- 20 a year, for an unmanned helicopter.
- Job: an upright wall that keeps an engine fire away from the fuel tank just ahead of it. It must hold back a petrol flame of about 1,100 °C.
- Datum: x aft from the mast, y right from the centre plane, z up from the ground.
- Sides: aluminium beams with inner faces at y = ±300.
- Below: a shelf with an upturned flange, its aft face at x = -279, reaching up to z = 1,147.5.
- Above: a thin fireproof floor, underside at z = 1,329.5, front edge at x = -276.
- Tank: polyethylene, which melts near 130 °C; its face is at x = -285, held off by a 180 x 30 mm foam pad at z = 1,250.
- A 10 mm fuel hose passes through at y = -250, z = 1,250, in a grommet for a 16 mm hole.
- Edges are sealed after fitting.

Aluminium melts near 600 °C, so the wall has to be steel or titanium. Titanium grade 2 melts far above the flame's temperature and weighs little more than half as much as steel. I use 1 mm sheet, laser-cut and folded at a 2.5 mm inside radius.

The wall stands against the aft face of the shelf's flange, and four rivets join them. Its two side flanges fold forward and lie flat on the beams, with three rivets each. The brief leaves only 6 mm between wall and tank, but the flanges sit at the very edges. The top edge folds aft instead and reaches about 11 mm under the fireproof floor, so a flame meets a lap there and not an open slot. Plain square reliefs where the folds meet would leave a hole 8 mm wide and about 25 mm high beside the beam at each of the four corners, too much for sealant alone to hold against a flame. So the wall's flat runs on into the corners, parted from the folds by 1 mm slits.

At the lower two corners the flat runs out to y = ±299. The shelf's flange ends at y = ±292, so a hole of about 7 x 8 mm would still open under the wall's edge. There a tongue from y = 293 to 299 on each side runs on down and folds forward onto the shelf's top at z = 1,120, as far as x = -291. At the upper two the flat runs up to z = 1,329. Each beam's web stops at z = 1,325 there, and its top fold and the deck start only at x = -262, so a flat edge would leave a slot about 16 mm long and 5 mm wide over the beam. A tongue on each side folds aft along the beam to x = -260.5 and covers it. The sealant then has only 1 to 2 mm to close at the corners, but about 4 mm where the fireproof floor's two front corners are rounded. One 16 mm hole takes the hose's grommet.

Even with its corners shut, the wall stops the flame but not its heat. The bare sheet would glow 6 mm from a polyethylene tank and set fire to the foam pad that touches it; the usual rule is 13 mm of clear air between tank and firewall, or insulation that does as much. I therefore ask the tank's designer to move its face 9 mm forward to x = -294, which leaves 13 mm to the shelf's 2 mm flange and 15 mm to the wall, and costs the tank about 1.4 litres. Ceramic-fibre blanket in metal foil fills that room and takes the foam pad's place. Until the tank's face has moved, the tank is not safe from a fire behind this wall. A burner test with a filled tank is still to show that the tank holds.

The model below shows neither the tank nor the blanket.

The part in build123d (millimetres):

```python
"""Upper firewall."""

import math
from build123d import *

X, Y, Z = Vector(1, 0, 0), Vector(0, 1, 0), Vector(0, 0, 1)
SIDES = (-1, 1)
SHEET = 2.5
FOLD_R = 2.5
FLANGE = 25
RIVET_IN = 19  # from the back of a flange to its rivets
BEAM_Y = 300
BEAM_TOP = 1330
FIREWALL = 1
SHIELD = 0.5
MEMBER_HALF = 292
SHELF_X = (-646, -279)
SHELF_Z = 1120
CUT = Mode.SUBTRACT


def sin(degrees):
    return math.sin(math.radians(degrees))


def cos(degrees):
    return math.cos(math.radians(degrees))


def at(point, way=Z, along=None):
    """A place whose z points along way, and whose x along along."""
    return Location(Plane(point, x_dir=along, z_dir=way))


def pierce(places, d, reach=10):
    with Locations(*places):
        Cylinder(d / 2, 2 * reach, mode=CUT)


def block(x, y, z, radius=0, mode=Mode.ADD):
    """A box between the pairs x, y and z, its upright edges rounded."""
    box = Solid.make_box(x[1] - x[0], y[1] - y[0], z[1] - z[0], Plane((x[0], y[0], z[0])))
    add(box.fillet(radius, box.edges().filter_by(Axis.Z)) if radius else box, mode=mode)


def flange(a, b, out, up, angle=90, length=FLANGE, t=SHEET, r=FOLD_R):
    """Folds a flange toward up from the edge a to b on the sheet's other face; out points away from the sheet."""
    a, b = Vector(a), Vector(b)
    centre, run = a + up * (r + t), out * cos(angle) + up * sin(angle)
    spoke = [out * sin(angle * f) - up * cos(angle * f) for f in (0, 0.5, 1)]
    outer, inner = ([centre + s * q for s in spoke] for q in (r + t, r))
    tip = [outer[2], outer[2] + run * length, inner[2] + run * length, inner[2]]
    edges = [Edge.make_three_point_arc(*outer), Edge.make_three_point_arc(*inner), Edge.make_line(outer[0], inner[0]), *map(Edge.make_line, tip, tip[1:])]
    add(Solid.extrude(Face(Wire(edges)), b - a))


BEAM_OUT = BEAM_Y + SHEET


def through_beams(*spots):
    return [at((x, side * BEAM_OUT, z), Y * side) for side in SIDES for x, z in spots]


UPPER_WALL_X = SHELF_X[1] + FIREWALL
UPPER_WALL_RIVETS = through_beams(*((UPPER_WALL_X - RIVET_IN, z) for z in (1160, 1220, 1280)))
UPPER_WALL_FOOT_RIVETS = [at((UPPER_WALL_X, y, SHELF_Z + RIVET_IN), X) for y in (-250, -85, 85, 250)]
FUEL_GROMMET = at((SHELF_X[1], -250, 1250), X)
FIRE_FLOOR_Z = BEAM_TOP - SHIELD
RIVET_HOLE = 4.1


def cross_panel(ends, level, out, up, t=SHEET):
    """A panel between the beams, from end to end along out, its back at level and its two flanges folded toward up."""
    half, face = BEAM_Y - t - FOLD_R, up * -level if up.dot(Vector(1, 1, 1)) < 0 else up * level
    corner = lambda side, end: face + Y * (side * half) + out * end
    add(Solid.extrude(Face(Wire.make_polygon([corner(-1, ends[0]), corner(1, ends[0]), corner(1, ends[1]), corner(-1, ends[1])])), up * t))
    for side in SIDES:
        flange(corner(side, ends[0]), corner(side, ends[1]), Y * side, up, t=t)


top, foot = FIRE_FLOOR_Z - FIREWALL - FOLD_R, SHELF_Z + FIREWALL + FOLD_R  # where the upper and lower folds start
wall, corner_top = (SHELF_X[1], UPPER_WALL_X), FIRE_FLOOR_Z - 0.5
inner, bend, outer = MEMBER_HALF + 1, BEAM_Y - FIREWALL - FOLD_R, BEAM_Y - 1  # across the corners
with BuildPart() as p:
    cross_panel((SHELF_Z + 30, 1305), UPPER_WALL_X, Z, -X, FIREWALL)
    block((SHELF_X[1], UPPER_WALL_X), (-MEMBER_HALF, MEMBER_HALF), (SHELF_Z + 5, top))
    flange((SHELF_X[1], -MEMBER_HALF, top), (SHELF_X[1], MEMBER_HALF, top), Z, X, length=11, t=FIREWALL)
    block(wall, (-inner, inner), (SHELF_Z + 5, top - 3))  # the slits beside the top fold end 3 below it
    for side in SIDES:  # shut the corners, with slits of 1 to the folds
        block(wall, sorted((side * inner, side * bend)), (1306, corner_top))
        flange((SHELF_X[1], side * bend, 1306), (SHELF_X[1], side * bend, corner_top), Y * side, X, length=15, t=FIREWALL)  # aft along the beam
        block(wall, sorted((side * inner, side * outer)), (foot, SHELF_Z + 29))
        flange((UPPER_WALL_X, side * inner, foot), (UPPER_WALL_X, side * outer, foot), -Z, -X, length=9.5, t=FIREWALL)  # forward onto the shelf
    pierce(UPPER_WALL_RIVETS + UPPER_WALL_FOOT_RIVETS, RIVET_HOLE)
    pierce([FUEL_GROMMET], 16)

result = p.part
```
